An upright servo motor on a robot's waist needs a steel plate over its top. Four of these posts, one at each corner, carry the plate; they also have to hold the motor down, since they take the places of its flange screws.

Measured from the top of the motor's flange:
- Flange 12 mm thick, with 9 mm holes 51.3 mm from the motor's axis in both directions. Below it are M8 threads, 20 mm deep, in ductile iron.
- The motor's body has relieved corners, whose faces stand 43 mm from the axis. The body ends 196 mm up, under a 56 mm square encoder cover.
- The plate's underside is 234 mm up. An M6 countersunk screw enters 10 mm below it.
- Loads: 125 N down on each post when someone leans on the plate, and the motor's peak torque of 18 N m shared by four.

Workshop air. 1,200 a year.

At 1,200 a year a round post with threads at both ends belongs on a bar-fed lathe, so it is free-cutting 11SMnPb30, zinc-plated.

The corner reliefs set the diameter. The post's centre is 8.3 mm from each face, so 14 mm leaves 1.3 mm clear of the motor. It also gives a shoulder wide enough to clamp the flange over its 9 mm hole.

The M8 stud is 28 mm long: 12 through the flange and 16 in the iron, 4 short of the thread's end. A relief under the shoulder lets the shoulder seat fully. The motor's torque puts only 18 / (4 × 0.0725) = 62 N sideways on each post, which the clamped flange holds by friction.

Length from shoulder to top is 234 mm. The M6 thread is 15 mm deep for a screw that enters 10. Two flats near the top, 12 mm apart and 10 mm long, take a spanner above the motor's body.

The model, in FreeCAD:

```python
"""Guard post."""

import FreeCAD as App
import Part
from FreeCAD import Vector

PITCH = {3: 0.5, 4: 0.7, 5: 0.8, 6: 1, 8: 1.25, 10: 1.5, 12: 1.75}
MOTOR_FLANGE = 12
GAP = 74  # motor face to seat
TURRET_UNDER = 220
GUARD_UP = 540
POST = 14
POST_LENGTH = GUARD_UP - (TURRET_UNDER + GAP) - MOTOR_FLANGE
STUD, STUD_LENGTH = 8, 28
SCREW = 6


def stud(m, length):
    """A turned thread under a shoulder at z = 0, with its relief."""
    chamfer = 0.7 * PITCH[m]
    root, relief = m / 2 - chamfer, 2 if m <= 6 else 2.5 if m <= 10 else 4
    tip = Part.makeCone(root, m / 2, chamfer, Vector(0, 0, -length))
    thread = Part.makeCylinder(m / 2, length - chamfer - relief, Vector(0, 0, chamfer - length))
    neck = Part.makeCylinder(root, relief, Vector(0, 0, -relief))
    return [tip, thread, neck]


def spanner_flats(d, top, length=10):
    """Two flats for a spanner 2 mm under the diameter."""
    return [
        Part.makeBox(d / 2 + 1, 2 * d, length + 1, Vector(x, -d, top - length))
        for x in (d / 2 - 1, -d)
    ]


def post_thread(m, top):
    """A tapped hole from the top, with its tap drill."""
    depth = 2.5 * m
    drilled = depth + 3 * PITCH[m]
    thread = Part.makeCylinder(m / 2, depth + 1, Vector(0, 0, top - depth))
    core = Part.makeCylinder((m - PITCH[m]) / 2, drilled, Vector(0, 0, top - drilled))
    return thread.fuse(core)


post = Part.makeCylinder(POST / 2, POST_LENGTH)
part = post.multiFuse(stud(STUD, STUD_LENGTH)).removeSplitter()
for flat in spanner_flats(POST, POST_LENGTH):
    part = part.cut(flat)
part = part.cut(post_thread(SCREW, POST_LENGTH))

result = part.removeSplitter()
Part.show(result)
```
